This body carries a tool changer's sliding shaft and the two racks that turn it, 200 a year, in coolant mist. Take x along the shaft from the front face, z = 0 on its axis: 78 mm end-plate spigots enter at x = 0 and 372, each plate on four M5 screws on an 88 circle, and a guide between them takes a 10 mm dowel from below at x = 193; 45 mm round racks cross at x = 108 and 278, z = -52, driven by cylinders seated at y = -156 (four M8 on 97 x 54, 6.9 kN each), with a cap on the first bore at y = 148 (four M6 on a 46 square) and a plug in the second at y = 85. The column face lies at z = -90 with M12 bolts at x = 60, 193, 350 and y = ±66; M10 x 1 grease nipples sit at z = -77 at both ends, and a 6 mm breather meets the bore at x = 348.

The bores cross and the pads reach far out, so a solid block would be mostly chips. I cast it in iron in sand and machine the mating faces and bores.

The mould parts on the plane through the shaft and draws along the racks, so bosses, foot and end walls have 1° of draft that way. The cylinder pads and the cap's seat can't be drawn so: the pads stand about 25 mm past their bosses on each side, the seat about 5 mm all round. Outside sand cores must form their edges and the space behind them. The barrel is 102 mm outside the 78 mm bore, a 12 mm wall. The rack bosses start at 74 mm and still leave about 12 mm round the bore at their outer ends.

A cored pocket, 96 x 72 and 38 deep, opens under the sole. It leaves 13 mm below the shaft bore, close to the other walls, and saves nearly 2 kg. The cylinder pads are 25 mm thick to give the M8 threads depth. The foot is 22 mm thick, spot-faced to 20 under the bolt heads. The 80 mm seat for the cap reaches 2 mm below the sole, so the column must be clear there.

CAD program (CadQuery, mm):

```python
"""Housing."""

from math import radians, tan
import cadquery as cq

RACK_D = 45
HOUSING_L, BARREL_D, COLLAR_D, COLLAR_L, DRAFT = 372, 102, 106, 32, 1
CAST_R = 2  # on edges that stay as cast
BORE, TAPPED_DEPTH, SPOT_D, SPOT_Z = 78, 18, 20, -70
RACK_X, RACK_DROP, BOSS_D = (108, 278), 52, 74
WALL_X, WALL_BEVEL, FOOT_X, FOOT_W, FOOT_TOP, SOLE = (60, 358), 22, (48, 366), 156, -68, -90
FOOT_HOLE, FOOT_HOLES = 13.5, [(x, y) for x in (60, 193, 350) for y in (-66, 66)]  # M12 bolts
DATUM_X, DATUM_TOP, DATUM_T = (190, 230), FOOT_TOP - 3, 2
DATUM_Y = -FOOT_W / 2 - DATUM_T
RELIEF = (96, 72, 38)  # cored out under the sole
PAD_Y, PAD_W, PAD_H, PAD_T = -156, 120, 76, 25
PLUG_Y = 85
CAP_Y = 148
CAP_D = 80
CAP_SEAT_L = 25
CAP_SQUARE = 46
GREASE_Z, GREASE_THREAD, GREASE_PITCH, GREASE_TAPPED = -77, 10, 1, 8  # a way from each end of the foot to the back of a rack
BREATHER_X, BREATHER_D = 348, 6
TOP_PAD_Z, TOP_PAD_W, TOP_HOLE_X, TOP_HOLE_DEPTH = 55, 50, 12, 12  # M6
PLATE_CIRCLE = 88
GUIDE_X = sum(RACK_X) / 2
DOWEL_HOLE_D = 9.98
FLANGE_SCREWS = (97, 54)


def land(d, start, end, first=0.0, last=0.0):
    """One diameter with a chamfer at each end; negative chamfers open a bore."""
    return [(d - 2 * first, start)] * bool(first) + [(d, start + abs(first)), (d, end - abs(last))] + [(d - 2 * last, end)] * bool(last)


def turned(outside):
    """A turned outline, revolved about the shaft."""
    points = [(outside[0][1], 0), *[(x, -d / 2) for d, x in outside], (outside[-1][1], 0)]
    return cq.Workplane("XZ").polyline(points).close().revolve(360, (0, 0, 0), (1, 0, 0))


def side_view(span, low, high):
    """A rectangle on the housing's parting plane."""
    return cq.Workplane("XZ").polyline([(span[0], low), (span[1], low), (span[1], high), (span[0], high)]).close()


def drafted_plan(span, width, bevel):
    """A plan that grows toward the parting plane, with its rear corners cut off."""
    grow = width / 2 * tan(radians(DRAFT))
    half = [(span[0], -width / 2), (span[1] - bevel, -width / 2), (span[1], bevel - width / 2)]
    points = [(span[0] - grow, 0), *half, (span[1] + grow, 0), *[(x, -y) for x, y in reversed(half)]]
    return cq.Workplane("XY").polyline(points).close()


def make_foot():
    half = (
        side_view(FOOT_X, SOLE - 10, FOOT_TOP + 1)
        .extrude(FOOT_W / 2, taper=DRAFT)
        .edges()
        .filter(lambda e: abs(e.Center().y) > 1 and e.Center().z > SOLE)
        .fillet(3)
    )
    return half.mirror("XZ", union=True)


def make_relief():
    return cq.Workplane("XY").box(RELIEF[0], RELIEF[1], 2 * RELIEF[2]).edges().fillet(12)


def make_pads():
    return (
        cq.Workplane("XZ", origin=(0, PAD_Y, 0))
        .pushPoints([(x, -RACK_DROP) for x in RACK_X])
        .rect(PAD_W, PAD_H)
        .extrude(-PAD_T)
        .edges("|Y")
        .fillet(4)
        .faces(">Y")
        .edges()
        .fillet(CAST_R)
    )


def make_cap_seat():
    return (
        cq.Workplane("XZ", origin=(RACK_X[0], CAP_Y, -RACK_DROP))
        .circle(CAP_D / 2)
        .extrude(CAP_SEAT_L)
        .faces("<Y")
        .edges()
        .fillet(CAST_R)
    )


def make_casting():
    """The housing before its holes; the mould parts through the shaft and draws along the racks."""
    casting = turned(land(COLLAR_D, 0, COLLAR_L) + land(BARREL_D, COLLAR_L + 4, HOUSING_L, 0, 2))
    casting = casting.union(drafted_plan(WALL_X, BARREL_D, WALL_BEVEL).extrude(SOLE - 20))
    for x, end in zip(RACK_X, (CAP_Y, PLUG_Y)):
        for plane, length in (("XZ", -PAD_Y - PAD_T), ("ZX", end)):
            boss = cq.Workplane(plane, origin=(x, 0, -RACK_DROP)).circle(BOSS_D / 2).extrude(length, taper=DRAFT)
            casting = casting.union(boss)
    casting = (
        casting.edges()
        .filter(lambda e: e.IsClosed() and abs(abs(e.Center().y) - BARREL_D / 2) < 0.1)
        .fillet(8)
    )

    # the foot blends into the walls between the racks
    between = cq.selectors.BoxSelector(
        (GUIDE_X - 1, -BARREL_D / 2 - 1, FOOT_TOP - 1), (GUIDE_X + 1, BARREL_D / 2 + 1, FOOT_TOP + 2)
    )
    casting = casting.union(make_foot()).edges(between).fillet(4)
    casting = casting.cut(make_relief().translate((GUIDE_X, 0, SOLE)))
    casting = casting.cut(cq.Workplane("XY", origin=(GUIDE_X, 0, SOLE)).rect(2 * HOUSING_L, 2 * HOUSING_L).extrude(-50))

    casting = casting.union(side_view(DATUM_X, SOLE, DATUM_TOP).extrude(-DATUM_T).translate((0, DATUM_Y, 0)))
    casting = casting.union(drafted_plan((1, COLLAR_L), TOP_PAD_W, 2).extrude(TOP_PAD_Z))
    casting = casting.union(make_pads()).union(make_cap_seat())
    plug_end = cq.selectors.NearestToPointSelector((RACK_X[1], PLUG_Y, -RACK_DROP))
    return casting.edges(plug_end).fillet(CAST_R)


part = make_casting().cut(turned(land(BORE, 0, HOUSING_L, -1, -1)))

# end plates
for x, depth in ((0, TAPPED_DEPTH), (HOUSING_L, -TAPPED_DEPTH)):
    part = part.cut(
        cq.Workplane("YZ", origin=(x, 0, 0)).polarArray(PLATE_CIRCLE / 2, 45, 360, 4).circle(2.5).extrude(depth)
    )

# racks and their flanges
for x in RACK_X:
    part = (
        part.copyWorkplane(cq.Workplane("XZ", origin=(x, PAD_Y, -RACK_DROP)))
        .pushPoints([(0, 0)])
        .cskHole(RACK_D, RACK_D + 2, 90)
        .rarray(*FLANGE_SCREWS, 2, 2)
        .hole(8, PAD_T)
    )

# cap
part = (
    part.copyWorkplane(cq.Workplane("ZX", origin=(RACK_X[0], CAP_Y, -RACK_DROP)))
    .pushPoints([(0, 0)])
    .cskHole(RACK_D, RACK_D + 2, 90, CAP_SEAT_L)
    .rarray(CAP_SQUARE, CAP_SQUARE, 2, 2)
    .hole(6, TAPPED_DEPTH)
)

# grease ports, each with a drill point below its rack's axis
core = GREASE_THREAD - GREASE_PITCH
for start, end, way in zip(FOOT_X, RACK_X, (1, -1)):
    port = (
        cq.Workplane("XZ", origin=(0, 0, GREASE_Z))
        .polyline(
            [
                (start, 0),
                (start, GREASE_THREAD / 2),
                (start + way * GREASE_TAPPED, GREASE_THREAD / 2),
                (start + way * GREASE_TAPPED, core / 2),
                (end, core / 2),
                (end + way * 0.3 * core, 0),
            ]
        )
        .close()
        .revolve(360, (0, 0, 0), (1, 0, 0))
    )
    part = part.cut(port)

# dowel and breather
part = part.cut(cq.Workplane("XY", origin=(GUIDE_X, 0, 0)).circle(DOWEL_HOLE_D / 2).extrude(SOLE))
part = part.cut(
    cq.Workplane("ZX", origin=(BREATHER_X, BARREL_D / 2, 0)).circle(BREATHER_D / 2).extrude(-BARREL_D / 2)
)

# foot bolts
spots = cq.Workplane("XY", origin=(0, 0, SPOT_Z)).pushPoints(FOOT_HOLES)
part = part.cut(spots.circle(FOOT_HOLE / 2).extrude(SOLE - FOOT_TOP))
spots = cq.Workplane("XY", origin=(0, 0, SPOT_Z)).pushPoints(FOOT_HOLES)
part = part.cut(spots.circle(SPOT_D / 2).extrude(-FOOT_TOP))

# top pad
part = (
    part.copyWorkplane(cq.Workplane("XY", origin=(TOP_HOLE_X, 0, TOP_PAD_Z)))
    .pushPoints([(0, 0)])
    .cskHole(6, 8, 90, TOP_HOLE_DEPTH)
)

result = part
```
